Each of the two upright mast rails needs an end piece that stops the lifting carriage at the bottom of its travel. Take the buffer's axis at the rail's lower end as the origin.

The rail is a steel channel, 80 mm wide (x = ±40) with 8 mm walls. Its web lies at y = -28 to -20 and its flanges reach y = +12. A rubber buffer, 20 mm in diameter with an M6 stud 10 mm long, stands at the origin inside the channel, and a roller lands on it.

If the lower limit switch fails, the lift motor pushes with 8 kN on top of the body's 3.7 kN. Count on 6 kN for each rail, downward. Only 20 mm is free below the rail's end, as part of the raised body comes up there. Road spray reaches it. Quantity: 40 a year.

The load pushes the piece off the end of the channel, so it has to span between the flanges and leave room for good welds. A flat plate is enough: 80 x 50 x 10 mm in S235, laser cut, then drilled and tapped in a jig.

Across the 64 mm between the flanges, 6 kN gives 96 N·m. Beside the web, 37 mm of plate less the 6 mm hole gives a modulus of 517 mm³ and 186 MPa, without counting the web's support. By the same sum, 8 mm plate would reach 290 MPa and yield. Ten millimetres also takes the whole length of the stud.

The plate stands out 5 mm past the web and 5 mm past the flange tips, which gives a ledge for the fillet welds. Across the 80 mm width it is flush.

The model, in FreeCAD:

```python
"""Rail foot."""

import FreeCAD as App
import Part
from FreeCAD import Vector

MAST_SECTION = (80, 40, 8)
MAST_Y = 180
RAIL_FOOT_T = 10
BUFFER_Y = 208


def make_rail_foot():
    length, width = MAST_SECTION[0], MAST_SECTION[1] + 10
    centre_y = MAST_Y + MAST_SECTION[1] / 2 - BUFFER_Y
    foot = Part.makeBox(length, width, RAIL_FOOT_T, Vector(-length / 2, centre_y - width / 2, -RAIL_FOOT_T))
    corners = [e for e in foot.Edges if e.BoundBox.ZLength > RAIL_FOOT_T / 2]
    foot = foot.makeFillet(3, corners)
    hole = Part.makeCylinder(6 / 2, RAIL_FOOT_T + 2, Vector(0, 0, -RAIL_FOOT_T - 1))  # M6
    return foot.cut(hole)


result = make_rail_foot()
Part.show(result)
```
